Hold a thruster under the corner plate of an underwater vehicle, so that it can be slid out along its axis after one screw is loosened. The thruster is an anodised aluminium can of 62 mm diameter, pushing or pulling 150 N along its axis; the plate is stainless steel, and the two must not touch in sea water.

Datum is a point on the plate's underside. The plate has M6 threads 16 mm inboard of it, 22 mm to each side, and 16 mm outboard, 30 mm to each side. The can is to be gripped where its axis lies 96.5 mm inboard and 39 mm below the datum. That axis leans 35° from upright, its top inboard. A bolt tip may stand 1.5 mm out of the plate, 8 mm inboard of the datum. Yearly need: 80.

The thrust line passes 101 mm from the datum, so the foot must hold 15 N m. Its two screw rows, 32 mm apart, take that as a couple: about 240 N for each screw of the loaded row. The thrust's pull square to the plate, 123 N, adds 31 N to each of the four, which makes about 270 N.

PA12 nylon keeps the aluminium off the steel. A strut that leaves at one angle and ends in a ring at another is awkward to machine and easy to print in powder. It is 30 mm thick at the foot and 28 at the ring. At 15 N m the stress is under 6 MPa, which leaves room for creep and soaked nylon.

The ring is 30 mm wide with a 5.8 mm wall and a bore 0.35 mm over the can. Its 3 mm slit is drawn shut by one M5 screw through two ears. The foot is 8.4 mm thick, and a 10 mm recess, 2 deep, clears the bolt tip.

The part in FreeCAD (millimetres):

```python
"""Upper post, drawn upside down: the origin is the datum, z points down from the plate and y inboard."""

import math
import FreeCAD as App
import Part
from FreeCAD import Vector

CLEAR = {2: 2.4, 3: 3.4, 4: 4.5, 5: 5.5, 6: 6.6, 8: 9}  # ISO 273 clearance holes
WASHER = 1.6  # thickness of the M6 washers and the plain M8 ones
TOP_Z = 805
PLATE = 6
GUSSET_Z = TOP_Z - PLATE / 2
GUSSET_BOLT = 54
GUSSET_FOOT = 62
UPPER_FOOT_HOLES = [(30, -16), (22, 16), (-22, 16), (-30, -16)]  # two rows, which take the thrust's moment as a couple
OPENING_IN = 85
CAN_D = 62
LEAN, UPPER_DUCT_Z = 35, 835
GRIP_Z = -88  # where a post grips the can
RING_WALL = 6
RING_W = 30
RING_PLAY = 0.35
FOOT_T = 10 - WASHER
FOOT_RIM = 11
EAR = 14
EAR_T = 17
POST_SLIT = 3


def ear_x(bore):
    return -bore / 2 - RING_WALL - EAR / 2 + 1


def post(ring, bore, width, foot, holes, strut):
    """A foot for M6 screws on z = 0, a tapered strut, and a slit ring at the place given, with its ears toward that place's -x."""
    start = Vector(0, 0, FOOT_T / 2)
    reach = ring.Base - start
    cone = Part.makeCone(strut[0] / 2, strut[1] / 2, reach.Length, start, reach)
    cone = cone.cut(Part.makeBox(100, 200, 50, Vector(-50, -50, -49)))

    ear = ear_x(bore)
    collar = Part.makeCylinder(bore / 2 + RING_WALL, width, Vector(0, 0, -width / 2))
    ears = Part.makeBox(EAR + 4, EAR_T, width - 6, Vector(ear - EAR / 2, -EAR_T / 2, -(width - 6) / 2))
    solids = [cone] + [s.transformed(ring.toMatrix()) for s in (collar, ears)]
    piece = foot.multiFuse(solids).removeSplitter()

    screws = [Part.makeCylinder(CLEAR[6] / 2, 2 * FOOT_T, Vector(x, y, -FOOT_T / 2)) for x, y in holes]
    can = Part.makeCylinder((bore + RING_PLAY) / 2, 3 * width, Vector(0, 0, -1.5 * width))
    slit = Part.makeBox(3 * EAR, POST_SLIT, width + 2, Vector(ear - 1.5 * EAR, -POST_SLIT / 2, -width / 2 - 1))
    clamp = Part.makeCylinder(CLEAR[5] / 2, EAR_T + 2, Vector(ear, -EAR_T / 2 - 1, 0), Vector(0, 1, 0))
    for tool in screws + [s.transformed(ring.toMatrix()) for s in (can, slit, clamp)]:
        piece = piece.cut(tool)
    return piece.removeSplitter()


# these two are places from a point on the plate's underside, 62 mm inboard of the datum
UPPER_FOOT = App.Placement(Vector(GUSSET_FOOT, 0, 0), App.Rotation(Vector(1, 0, 0), 180) * App.Rotation(Vector(0, 0, 1), 90))
UPPER_THRUSTER = App.Placement(Vector(-OPENING_IN, 0, UPPER_DUCT_Z - GUSSET_Z), App.Rotation(Vector(0, 1, 0), -LEAN))

corners = [Vector(x + math.copysign(FOOT_RIM, x), y + math.copysign(FOOT_RIM, y), 0) for x, y in UPPER_FOOT_HOLES]
foot = Part.Face(Part.makePolygon(corners + corners[:1])).extrude(Vector(0, 0, FOOT_T))
foot = foot.makeFillet(FOOT_RIM, [e for e in foot.Edges if e.BoundBox.ZLength > FOOT_T / 2])

ring = UPPER_FOOT.inverse() * UPPER_THRUSTER * App.Placement(Vector(0, 0, GRIP_Z), App.Rotation())
piece = post(ring, CAN_D, RING_W, foot, UPPER_FOOT_HOLES, (30, 28))
piece = piece.cut(Part.makeCylinder(CLEAR[8] / 2 + 0.5, 2, Vector(0, GUSSET_FOOT - GUSSET_BOLT, 0)))  # room for the bolt tip

result = piece
Part.show(result)
```
